Covers the right rear of a robot's turret, over cables and a 1.5 kW motor that needs air. Datum: waist axis and base's foot; x forward, y left, z up.
- Meets the left cover at y = 0 along (x, z): (0, 537), (−94, 537), (−160, 508), (−168, 410), (−152, 293).
- In front, the turret's wall starts at x = 38.
- Cast lugs lie under the skin near (18, −16, 537) and (−154, −16, 311).
- The turret's drum, radius 104, rises through the bottom to z = 329.
- The motor, 100 mm square about x = −84, y = 0, stands up to z = 508 on a pad that comes through the bottom, back to x = −136 and out to y = −54.
- Four cables, up to 16 mm, leave backward; at y = −74 their centres lie between x = −55 and −15, z = 375 and 391.
- A stop block stands out at x = 22 to 54, z = 385 to 444.
- The lower arm swings past at y = −92. Its stop lug, whose buffers meet that block, reaches in to y = −43, within 119 mm of the shoulder axis at x = 145, z = 403.
- Dust, some spatter; 300 yearly.

Only the cover's own weight loads it, so it is a thin shell: ABS, vacuum-formed, 2.6 mm nominal wall. The sides have 2° of draft to leave the tool, and the creases are rounded to 8 mm, where the sheet would otherwise thin most.

The back lies at y = −74, which leaves 18 mm to the swinging arm. The rim stops 0.5 mm short of the joint plane, so the two covers don't fight each other.

All openings are trimmed after forming. A window from x = −72 to 0 and z = 325 to 400 lets the cables out. The foremost cable, 11 mm thick and aslant, reaches x = −8.2 at the cover's inner face: an edge at x = −8 would pass it with only 0.2 mm, and chafe it as the arm moves. The edge at x = 0 leaves it 8 mm, and 18 mm of sheet stays between window and stop block's notch. A notch clears the stop block by 4 mm below, and the arm's buffers by over 2 mm above. The bottom is cut back to a radius of 109 round the drum, and to x = −142 and y = −59 round the motor's pad. Warm air leaves by four slots of 80 x 6 mm high on the back, having come in under the skirt. Two M4 screws hold the cover to the lugs.

The model, in CadQuery:

```python
"""Rear cover."""

import math
import cadquery as cq

J2_Z = 403  # shoulder, from the base's foot
DRAFT = 2
DRUM_R = 104
DECK_Z = 325
WALL_Y = -38
WALL_BACK = 38
TAIL_X = -168
HUMP_Z = 537
SKIRT_Z = 293
BACK_Y = -74
COVER_T, COVER_R = 2.6, 8
J2_RANGE = (-70, 150)
OVERRUN = 2
LUG_ANGLE, LUG_SPREAD, LUG_BUFFERS = 24, 12, (-54, -76)  # the arm's stop lug, seen from the shoulder's axis: its faces lie so many degrees to each side; the heights of its buffers
BUFFER_L = 24
CLEAR = {4: 4.5}


def prism(outline, plane, low, high, radius):
    section = cq.Sketch().polygon([*outline, outline[0]]).vertices().fillet(radius)
    return cq.Workplane(plane).workplane(offset=low).placeSketch(section).extrude(high - low)


def rectangle(x0, x1, y0, y1):
    return [(x0, y0), (x1, y0), (x1, y1), (x0, y1)]


def facet(a, b, axis, lean=0):
    """A plane through the edge a to b, seen along an axis; metal lies to the left. lean: its draft along that axis, in degrees."""
    u, v = b[1] - a[1], a[0] - b[0]
    w = math.hypot(u, v) * math.tan(math.radians(lean))
    return {"z": ((*a, 0), (u, v, w)), "y": ((a[0], 0, a[1]), (u, w, v)), "x": ((0, *a), (w, u, v))}[axis]


def chain(points, axis, lean=0):
    return [facet(a, b, axis, lean) for a, b in zip(points, points[1:])]


def faceted(planes, inset=0, ends=()):
    """The solid inside these planes, set in by a wall; ends are not set in."""
    solid = cq.Workplane("XY").box(2000, 2000, 2000)
    for (point, normal), wall in [*((p, inset) for p in planes), *((p, 0) for p in ends)]:
        normal = cq.Vector(normal).normalized()
        plane = cq.Plane(cq.Vector(point) - normal * wall, normal=normal)
        solid = solid.cut(cq.Workplane(plane).rect(6000, 6000).extrude(6000))
    return solid


TAIL_LINE = [(0, HUMP_Z), (-94, HUMP_Z), (-160, 508), (TAIL_X, 410), (-152, SKIRT_Z), (0, SKIRT_Z)]


def rear_cover_skin(inset=0, rim=-0.5):
    """The cover's skin with rounded creases, open at its rim."""
    front = [(WALL_BACK - 1, SKIRT_Z), (WALL_BACK - 1, HUMP_Z)]
    planes = [
        ((0, BACK_Y, 0), (0, -1, 0)),
        facet((-54, 535), (BACK_Y, 515), "x"),
        facet((-166, -46), (-140, BACK_Y), "z"),
        *chain(TAIL_LINE, "y", -DRAFT),
        *chain(front, "y", -DRAFT),
    ]
    skin = faceted(planes, inset, [((0, rim, 0), (0, 1, 0))])
    return skin.edges("not >Y").fillet(COVER_R - inset)


def back_stop_top(outer):
    """Height of the outer corner of the back stop's face, which the buffers meet."""
    buffer_level = sum(LUG_BUFFERS) / len(LUG_BUFFERS)
    face = BUFFER_L + buffer_level * math.tan(math.radians(DRAFT))
    angle = math.radians(90 - LUG_ANGLE - J2_RANGE[0] + OVERRUN + LUG_SPREAD)
    return J2_Z + outer * math.sin(angle) + face * math.cos(angle)


BACK_STOP_HEEL = (22, 385)


def screw_hole(plane, x, y, z):
    """The hole of a cover screw, at the point of a facet nearest to (x, y, z)."""
    point, normal = cq.Vector(plane[0]), cq.Vector(plane[1]).normalized()
    spot = cq.Vector(x, y, z)
    spot = spot - normal * (spot - point).dot(normal)
    seat = cq.Plane(spot + normal * 0.3, normal=normal)
    return cq.Workplane(seat).circle(CLEAR[4] / 2).extrude(-COVER_T - 0.6)


REAR_COVER_HOLES = [
    screw_hole(facet(*TAIL_LINE[:2], "y", -DRAFT), 18, -16, HUMP_Z),
    screw_hole(facet(*TAIL_LINE[3:5], "y", -DRAFT), -154, -16, 311),
]

SKIRT_CUTS = (DRUM_R + 5, rectangle(-142, 0, -59, 59))  # round the drum and the motor's pad
REAR_NOTCH = rectangle(-86, 60, -100, -50)
REAR_WINDOW = rectangle(-72, 0, DECK_Z, 400)  # the cables leave here, well behind the shoulder; the foremost lies aslant, and clears the front edge by 8
REAR_STOP_CUT = rectangle(BACK_STOP_HEEL[0] - 4, WALL_BACK + 10, BACK_STOP_HEEL[1] - 4, back_stop_top(120) + 10)
VENT_L, VENT_W, VENTS = 80, 6, [(-75, 436 + 16 * k) for k in range(4)]  # air comes in under the skirt and leaves here
REAR_FRONT_CUT = rectangle(WALL_Y + 1, 20, SKIRT_Z + 15, HUMP_Z - 9)

drum = cq.Workplane("XY").workplane(offset=SKIRT_Z - 5).circle(SKIRT_CUTS[0]).extrude(DECK_Z + 17 - SKIRT_Z)
vents = cq.Workplane("XZ").workplane(offset=-BACK_Y - 5).pushPoints(VENTS).slot2D(VENT_L, VENT_W).extrude(6)

cover = (
    rear_cover_skin()
    .cut(rear_cover_skin(COVER_T, 5.5))  # the hollow runs out past the rim
    .cut(drum)
    .cut(prism(REAR_NOTCH, "XY", SKIRT_Z - 5, DECK_Z + 12, 8.5))
    .cut(prism(SKIRT_CUTS[1], "XY", SKIRT_Z - 5, SKIRT_Z + 12, 12))
    .cut(prism(REAR_WINDOW, "XZ", -BACK_Y - 5, -BACK_Y + 1, 8))
    .cut(prism(REAR_STOP_CUT, "XZ", -WALL_Y - 4, -BACK_Y + 1, 6))
    .cut(prism(REAR_FRONT_CUT, "YZ", WALL_BACK - 12, WALL_BACK + 1, 6))
    .cut(vents)
)
for hole in REAR_COVER_HOLES:
    cover = cover.cut(hole)

result = cover
```
